A metal-cased module slides into a metal cage, and the two must be earthed together at the top and both sides, close to the cage's mouth as well as deeper in. Design the part that does it.

Heights are from the module's underside, lengths from its front. The cage is 14.0 wide and 8.95 high inside, with its mouth at 7.5. The module's top is sunk to 7.75 high between lengths 7 and 32; from 13.6 on, this floor is 11.2 wide between rails. Its flanks are 13.1 apart and start behind a wider front edge, 1.2 long. Ahead of 7 they end 6.9 high, and a taller part, 12.3 wide, stands between them as far back as 6.3. The front block's lower edge, 0.6 high, can be gripped from below as far back as 13.4. The roof has an opening from 30.6 to 32, 9.2 wide, with free space under it.

Friction from all contacts together may reach 5 N at a coefficient of 0.3. The part sees 0 to 70 °C and repeated plugging, and must go on without screws or glue. We use 500,000 a year.

Many light contacts in a gap of under half a millimetre a side suggest one piece of thin spring strip. I choose 301 stainless, 0.1 thick, from a progressive die.

Two long arches and two short tabs rise from the top panel, and one arch from each side wing. Free, the top arches reach 9.20 high and the side arches are 14.52 across, so the cage presses each in by about 0.25; the tabs give 0.18. I estimate 1 N an arch and 0.6 N a tab. The top ones load the cage's floor too, so friction is (2 x 3.2 + 2) x 0.3 = 2.5 N. Strip twice as thick would press eight times as hard.

Each arch must end in a free toe that can slide as the arch flattens. Bending draws the toes of the top arches 0.48 nearer their roots than they lie in the flat strip. In windows cut to suit the flat strip alone, they would run 0.13 into the panel at one corner, 0.25 wide, so they would be stuck and press far harder than I estimate. The wide end of each arch's window therefore starts 0.35 short of the bent toe. The side arches have long straight flanks, because a flatter curve would spring back in the die.

At the rear, a tongue 8.8 wide dips under the roof. At the front, the wings wrap the flanks and hook under the lower edge.

CAD program (FreeCAD, mm):

```python
"""Spring shell. Stamped spring shell: four earthing arches, two tabs, two wings that hook under the front block, a tongue under the roof."""

import FreeCAD as App
import Part
from FreeCAD import Vector
from math import cos, radians, sin

WIDTH = 13.5
HEIGHT = 8.5
SHEET = 0.2
FLANK = WIDTH / 2 - SHEET
DECK_Z = 7.75
LINTEL_Z = 0.6
SHELL_T, SHELL_R, SHELL_Y, WING_Y, WING_END, WING_Z = 0.1, 0.6, 6.7, 1.3, 13.4, 6.8
PANEL_W, PANEL_END, RELIEF_Y, RELIEF_X, TONGUE_W, TONGUE_Y = 10.6, 29.9, (14.6, 16.2), 4.9, 8.8, 30.9
FINGER_W, FINGER_X, SIDE_Z, SLIT, FOOT_L = 2, 2.3, 4.4, 0.35, 0.6
TOE_OUT = 0.6
ARCH_ROOT, FRONT_ROOT = 30.4, 12.5
TOP_ARCH, SIDE_ARCH = ([(0, a, 1), (flank, -2 * a, 8.5), (flank, a, 1), (FOOT_L, 0, 0)] for a, flank in ((29, 0.3), (9, 3.15)))
TAB = [(0, 36, SHELL_R), (1.5, -72, 1.4), (0.3, 36, SHELL_R), (0.4, 0, 0)]
TONGUE = [(0, -30, SHELL_R), (1.8, 0, 0)]
WING = [(FLANK - SHELL_R, -90, SHELL_R), (DECK_Z - LINTEL_Z - 2 * SHELL_R, -65, SHELL_R), (0.2, 0, 0)]


def plane_at(origin, x, z):
    """The placement of a plane from its origin, x direction and normal."""
    x, z = Vector(*x), Vector(*z)
    return App.Placement(Vector(*origin), App.Rotation(x, z.cross(x), z, "XZY"))


def pad(x, y, z, plane=App.Placement()):
    """A block over the spans x, y and z."""
    block = Part.makeBox(x[1] - x[0], y[1] - y[0], z[1] - z[0], Vector(x[0], y[0], z[0]))
    block.Placement = plane
    return block


def strip(steps, plane, width, t=SHEET):
    """A bent strip whose middle plane starts at the plane's origin, along its x, and bends up toward its y."""

    def bend(at, angle, radius):
        x, y, heading = at
        r = radius if angle > 0 else -radius
        a, b = radians(heading), radians(heading + angle)
        return x + r * (sin(b) - sin(a)), y + r * (cos(a) - cos(b)), heading + angle

    def skin(at, side):
        x, y, heading = at
        return Vector(
            x - side * t / 2 * sin(radians(heading)),
            y + side * t / 2 * cos(radians(heading)),
            -width / 2,
        )

    def edge(start, middle, end, side):
        if middle:
            return Part.Arc(skin(start, side), skin(middle, side), skin(end, side)).toShape()
        return Part.LineSegment(skin(start, side), skin(end, side)).toShape()

    # each leg is its start, the middle of its arc (None if straight) and its end
    root = (0, 0, 0)
    at, legs = root, []
    for straight, angle, radius in steps:
        if straight:
            x, y, heading = at
            end = (x + straight * cos(radians(heading)), y + straight * sin(radians(heading)), heading)
            legs.append((at, None, end))
            at = end
        if angle:
            end = bend(at, angle, radius + t / 2)
            legs.append((at, bend(at, angle / 2, radius + t / 2), end))
            at = end

    edges = [edge(start, middle, end, -1) for start, middle, end in legs]
    edges.append(Part.LineSegment(skin(at, -1), skin(at, 1)).toShape())
    edges += [edge(end, middle, start, 1) for start, middle, end in reversed(legs)]
    edges.append(Part.LineSegment(skin(root, 1), skin(root, -1)).toShape())
    solid = Part.Face(Part.Wire(edges)).extrude(Vector(0, 0, width))
    solid.Placement = plane
    return solid


def k_factor(radius, t=SHEET):
    return 0.38 if radius <= t else 0.43 if radius <= 3 * t + 0.01 else 0.5


def flat_length(steps, t=SHEET):
    return sum(straight + radians(abs(angle)) * (radius + k_factor(radius, t) * t) for straight, angle, radius in steps)


def span(steps, t=SHEET):
    """How far a bent strip reaches from its root."""
    reach = heading = 0
    for straight, angle, radius in steps:
        reach += straight * cos(radians(heading)) + (radius + t / 2) * abs(sin(radians(heading + angle)) - sin(radians(heading)))
        heading += angle
    return reach


def finger(body, steps, plane, toe):
    """A finger in its window. The plane lies mid-sheet at the root: x along the finger, y outward, z toward its toe."""
    end, half = flat_length(steps, SHELL_T) + SLIT, FINGER_W / 2 + SLIT
    body = body.cut(pad((0, end), (-SHELL_T, SHELL_T), (-half, half), plane))
    if toe:
        # the wide end starts a slit short of the bent toe, which lies nearer the root than in the flat strip
        length, reach = end - span(steps, SHELL_T) + FOOT_L + SLIT, half + TOE_OUT
        body = body.cut(pad((end - length, end), (-SHELL_T, SHELL_T), (0, reach), plane))
    body = body.fuse(strip(steps, plane, FINGER_W, SHELL_T))
    if toe:
        tip, reach = span(steps, SHELL_T), FINGER_W / 2 + TOE_OUT
        body = body.fuse(pad((tip - FOOT_L, tip), (-SHELL_T / 2, SHELL_T / 2), (0, reach), plane))
    return body.removeSplitter()


mid = DECK_Z + SHELL_T / 2

# the half at -x, then its mirror image
wing_plane = plane_at((0, (WING_Y + WING_END) / 2, mid), (-1, 0, 0), (0, 1, 0))
tongue_plane = plane_at((-TONGUE_W / 4, TONGUE_Y, mid), (0, 1, 0), (1, 0, 0))
shell = strip(WING, wing_plane, WING_END - WING_Y, SHELL_T)
shell = shell.cut(pad((-WIDTH, 0), (0, SHELL_Y), (WING_Z, HEIGHT)))
shell = shell.fuse(pad((-PANEL_W / 2, 0), (WING_END, PANEL_END), (DECK_Z, DECK_Z + SHELL_T)))
shell = shell.fuse(pad((-TONGUE_W / 2, 0), (PANEL_END, TONGUE_Y), (DECK_Z, DECK_Z + SHELL_T)))
shell = shell.cut(pad((-FLANK, -RELIEF_X), RELIEF_Y, (DECK_Z, HEIGHT)))
shell = shell.fuse(strip(TONGUE, tongue_plane, TONGUE_W / 2, SHELL_T)).removeSplitter()

shell = finger(shell, TOP_ARCH, plane_at((-FINGER_X, ARCH_ROOT, mid), (0, -1, 0), (-1, 0, 0)), True)
shell = finger(shell, TAB, plane_at((-FINGER_X, FRONT_ROOT, mid), (0, -1, 0), (-1, 0, 0)), False)
shell = finger(shell, SIDE_ARCH, plane_at((-FLANK - SHELL_T / 2, FRONT_ROOT, SIDE_Z), (0, -1, 0), (0, 0, -1)), True)

result = shell.fuse(shell.mirror(Vector(0, 0, 0), Vector(1, 0, 0))).removeSplitter()
Part.show(result)
```
